Eight identical bearings per prosthetic hand, 960 a year, are to guide 3 mm steel shafts. Six carry the tail of a worm; two carry the thumb's swing pins.

All sit in 4.5 mm holes. The walls are 2, 3.05 and 4 mm thick, and behind the 2 mm wall a thrust bearing's race lies flat against it. In front of the wall, measured from its face, the worm's shoulder turns 0.6 mm away; its solid core there is 5.5 mm across. When a digit opens, this shoulder pushes toward the wall with 130 N, and with up to 400 N as the clutch slips. The sideways load then reaches about 240 N. Motion is slow and greased.

The bearing must take side load and thrust in 0.6 mm of space, so a flange on a plain bush does both. Phosphor bronze suits slow, greased steel shafts and turns easily.

The flange is 0.5 mm thick and leaves 0.1 mm of end play. At 5.4 mm across it stays under the worm's solid core, clear of the thread. After the bore's chamfer its face is 12.4 mm², which gives 10 MPa at 130 N and 32 MPa at 400 N.

The body is 1.9 mm long. In the thinnest wall it ends 0.1 mm below the surface, so the thrust bearing's race rests on the wall and not on the bush. An outside of 4.52 mm presses into the 4.5 mm hole, and a tapered end starts it straight. The bore is 3.05 mm. The thrust face is finished in a second set-up.

The part in CadQuery (millimetres):

```python
"""Flanged bush."""

import cadquery as cq

PIVOT_D = 3
PLAY = 0.05
LEAD_IN = 0.3
PRESS = 0.02
BUSH_D, BUSH_L, BUSH_FLANGE_D, BUSH_FLANGE_T = 4.5, 1.9, 5.4, 0.5


def turn(profile):
    """Revolves (diameter, z) about Z."""
    return cq.Workplane("XZ").polyline([(d / 2, z) for d, z in profile]).close().revolve(360, (0, 0), (0, 1))


BUSH_FIT = BUSH_D + PRESS
BUSH_BORE = PIVOT_D + PLAY
BUSH_OUTSIDE = [(BUSH_D - 2 * LEAD_IN, -BUSH_L), (BUSH_FIT, LEAD_IN - BUSH_L), (BUSH_FIT, 0), (BUSH_FLANGE_D, 0), (BUSH_FLANGE_D, BUSH_FLANGE_T)]

result = turn([(BUSH_BORE, -BUSH_L), *BUSH_OUTSIDE, (BUSH_BORE + 2 * LEAD_IN, BUSH_FLANGE_T), (BUSH_BORE, BUSH_FLANGE_T - LEAD_IN)])
```
